Where a servo motor's power lead leaves the housing, splashed coolant and oil must stay out. Design the seal under the outlet cover and round the lead; 50,000 a year.

Datum: middle of the cover's place on the housing's flat side, x across, y toward the shaft, z outward. The cover's rim is 21.4 x 24.8 mm, with 1.5 mm walls, and stops 1.2 mm above the housing on two feet. These are 4.4 mm across, round the screws at (±8.1, -2.6). The screw holes are not sealed. Bosses of 3.1 mm radius round the screws press at the same height as the rim.

The lead is 6.8 mm thick and leaves through the wall at y 12.4, its middle at z 6.4, under an arch of 4.4 mm radius, whose sides lean out 2 degrees down to the housing. A block 14.6 mm wide, from y 6.1 to 12.4 and also at rim height, anchors the lead. Keep clear the housing's window, 13.6 x 4.6 mm with corners of 1.8 mm radius, at y -7.5, and an earth screw at (-1.2, 0).

Two leaks, one under the rim and one round the lead, meet at the outlet. One piece closes both without a joint between them. NBR withstands oil and is pressed in a simple mould, with a pin for the lead's hole that is drawn out sideways.

The flat part is 1.5 mm thick and is squeezed to 1.2 mm, a fifth of its height. It follows the rim and covers the anchor block's foot. At each screw it passes on the inner side, so the unsealed holes lie outside the closed room. Open slots of 2.2 mm radius let the cover's feet reach metal. Only 0.9 mm of rubber is left beside them, the narrowest part of the seal.

The grommet is an arch 2.5 mm long. Its radius is 4.55 mm against the cover's 4.4, and its hole 6.5 mm against the 6.8 mm lead, so it presses on both. Its sides lean 2 degrees to leave the mould and to wedge into the cover. The middle stays open for window and earth screw.

The model, in CadQuery:

```python
"""Power grommet."""

import math
import cadquery as cq

MOULD_DRAFT = 1
MOULD_R = 0.5
COVER_WALL = 1.5
GASKET_T = 1.5
SQUEEZE = 0.3
COVER_BOSS_R = 3.1
COVER_FOOT_R = 2.2  # bears on the metal round each screw, and so sets the gasket's squeeze
POWER_CABLE = 6.8
POWER_COVER = (21.4, 24.8, 13)
POWER_COVER_R = 1
POWER_SCREW = (8.1, -2.6)
POWER_OUTLET = (4.4, 6.4)  # radius of the cover's arch, and the height of its middle over the face; the grommet is drawn larger by half the squeeze
POWER_COLLAR = 12  # width of the collar crimped to the lead, which the anchor block holds
GROMMET_L = 2.5
COLLAR_T = 1.2
COLLAR_PLAY = 0.1
ANCHOR_RIB = 1.2  # before and behind the collar, and at both its flats
COLLAR_AT = GROMMET_L + ANCHOR_RIB + COLLAR_PLAY
ANCHOR_L = COLLAR_AT + COLLAR_T + COLLAR_PLAY + ANCHOR_RIB


def polar(radius, angle):
    return radius * math.cos(math.radians(angle)), radius * math.sin(math.radians(angle))


POWER_NOSE = (0, POWER_COVER[1] / 2, 0)


def rounded_rectangle(width, height, radius, origin=(0, 0, 0)):
    return (
        cq.Workplane("XY", origin=origin)
        .rect(width, height)
        .extrude(GASKET_T)
        .edges("|Z")
        .fillet(radius)
    )


def open_slots(radius):
    """Round-ended slots about the screws, open toward the sides."""
    x, y = POWER_SCREW
    return (
        cq.Workplane("XY")
        .pushPoints([(side * (x + 2 * radius), y) for side in (1, -1)])
        .slot2D(6 * radius, 2 * radius)
        .extrude(GASKET_T)
    )


def grommet(radius, height, hole_height, hole_diameter):
    """A grommet at the mouth: round above, and drafted down to the face."""
    x, y = polar(radius, 2 * MOULD_DRAFT)
    foot = x + (height + y) * y / x
    return (
        cq.Workplane("XZ", origin=POWER_NOSE)
        .moveTo(x, height + y)
        .lineTo(foot, 0)
        .lineTo(-foot, 0)
        .lineTo(-x, height + y)
        .threePointArc((0, height + radius), (x, height + y))
        .close()
        .moveTo(0, hole_height)
        .circle(hole_diameter / 2)
        .extrude(GROMMET_L)
    )


plan = rounded_rectangle(*POWER_COVER[:2], POWER_COVER_R)
room = (
    rounded_rectangle(POWER_COVER[0] - 2 * COVER_WALL, POWER_COVER[1] - 2 * COVER_WALL, COVER_WALL / 2)
    .cut(rounded_rectangle(POWER_COLLAR + 2 * (COLLAR_PLAY + ANCHOR_RIB), 2 * ANCHOR_L, MOULD_R, POWER_NOSE))
    .cut(open_slots(COVER_BOSS_R))
)

radius, height = POWER_OUTLET
result = (
    plan
    .cut(room)
    .cut(open_slots(COVER_FOOT_R))
    .union(grommet(radius + SQUEEZE / 2, height + SQUEEZE / 2, height, POWER_CABLE - SQUEEZE))
)
```
